Cables enter a robot's upper arm on the shoulder axis, through the lid of a round service opening. When a harness is changed, the lid should come away with the cable connector and clamp on its inside. Origin: the shoulder axis; y points along the arm, away from the elbow.

- Opening: Ø252, in a machined face of about Ø290.
- Threads: 20 × M5, 9 deep, on Ø270, the first at 9° from x.
- Gasket: 0.8 mm when squeezed.
- Cable grommet: made for a Ø56 hole, on the axis, so that the cables only twist.
- Connector and clamp, inside: each has two M6 inserts 36 mm apart across the arm, at y = −70 and y = −108.
- It swings with the arm and takes the pull of the cables.
- Coolant splash from all sides; it is in full view.
- 400 a year.

Everything this lid holds can be mounted on a flat sheet, so it is a plain disc, cut by laser in one go with all its holes. I choose aluminium 5052-H32, painted: it doesn't rust at a scratched edge, and the lid is light to hold while the plugs behind it are pulled.

It is Ø286 and 4 mm thick. The outside stays within the machined face and leaves a sealing band 17 mm wide. Twenty Ø5.5 holes on Ø270 put the screws 42 mm apart, so the sheet keeps its pressure on the gasket between them.

The Ø56 hole is in the centre. Four Ø6.6 holes at x = ±18, y = −70 and −108 take the screws of connector and clamp. The cables' pull goes into the lid through those screws, not through the grommet's rubber. These four holes open into the arm inside the gasket's ring, so the screws are set with flange sealant under their heads; dry, they would let coolant seep in to the connector.

CAD program (build123d, mm):

```python
"""Shoulder cover."""

import math
from typing import NamedTuple
from build123d import *

X, Y, Z = Vector(1, 0, 0), Vector(0, 1, 0), Vector(0, 0, 1)
PITCH = {3: 0.5, 4: 0.7, 5: 0.8, 6: 1.0, 8: 1.25, 10: 1.5, 12: 1.75, 16: 2.0}
FINE_PITCH = {10: 1.0, 16: 1.5, 20: 1.5}  # plugs, unions and round sockets
CLEARANCE = {3: 3.4, 4: 4.5, 5: 5.5, 6: 6.6, 8: 9, 10: 11, 12: 13.5, 16: 18}
COUNTERBORE = {5: 9.5, 6: 11, 8: 14, 10: 17, 12: 20}


def polar(radius, angle):
    return radius * math.cos(math.radians(angle)), radius * math.sin(math.radians(angle))


def ring(count, circle, phase=0.0):
    return [polar(circle / 2, phase + 360 * k / count) for k in range(count)]


def facing(normal, origin=(0, 0, 0)):
    return Plane(origin, x_dir=Y if abs(normal.X) > 0.99 else X, z_dir=normal)


class Holes(NamedTuple):
    """Holes that go into the plane `at`, whose z points out of the metal. kind: drilled, reamed or tapped; sink: a counterbore's diameter and depth; beyond: how far the drill goes on under a thread."""
    at: Plane
    points: list
    d: float
    depth: float
    kind: str = "drilled"
    through: bool = False
    sink: tuple = ()
    beyond: float = None
    fine: bool = False

    @property
    def pitch(self):
        return (FINE_PITCH if self.fine else PITCH).get(self.d, 0)

    @property
    def drill(self):
        return {"drilled": self.d, "reamed": round(self.d - 0.2, 1)}.get(self.kind) or round(self.d - self.pitch + 0.01, 1)

    @property
    def drilled(self):
        usual = 0 if self.through else {"drilled": 0, "reamed": 1}.get(self.kind, 3 * self.pitch)
        return self.depth + (usual if self.beyond is None else self.beyond)


class Bolts(NamedTuple):
    count: int
    circle: float
    size: int
    phase: float = 0
    gap: bool = False  # the place on -x is left to a dowel

    @property
    def points(self):
        return [point for point in ring(self.count, self.circle, self.phase) if not (self.gap and math.isclose(point[0], -self.circle / 2))]

    def tapped(self, at, depth, through=False, beyond=None):
        return Holes(at, self.points, self.size, depth, "tapped", through, beyond=beyond)

    def clear(self, at, depth, sink=0):
        return Holes(at, self.points, CLEARANCE[self.size], depth, through=True, sink=(COUNTERBORE[self.size], sink) if sink else ())


GROMMET = (66, 56, 48, 3)
LOW_COVER, LOW_COVER_BOLTS = (286, 4), Bolts(20, 270, 5, 9)
CLAMP_THREAD = (6, 13)
ARM_CLAMP = (56, 40, 23)
ARM_FEET = (70, 108)
ARM_FOOT_THREADS = Holes(facing(-Z), ring(2, ARM_CLAMP[0] - 20), *CLAMP_THREAD, "tapped")


def round_holes(points, diameter):
    with Locations(*points):
        Circle(diameter / 2, mode=Mode.SUBTRACT)


def through(body, place, length, direction):
    """The two ends of a straight length with its middle at `place`."""
    return [(body, place + direction * (side * length / 2), direction) for side in (-1, 1)]


with BuildPart() as part:
    with BuildSketch():
        Circle(LOW_COVER[0] / 2)
        round_holes(LOW_COVER_BOLTS.points, CLEARANCE[5])
        round_holes([(x, -height) for height in ARM_FEET for x, _ in ARM_FOOT_THREADS.points], CLEARANCE[ARM_FOOT_THREADS.d])
        round_holes([(0, 0)], GROMMET[1])
    extrude(amount=LOW_COVER[1])

result = part.part
```
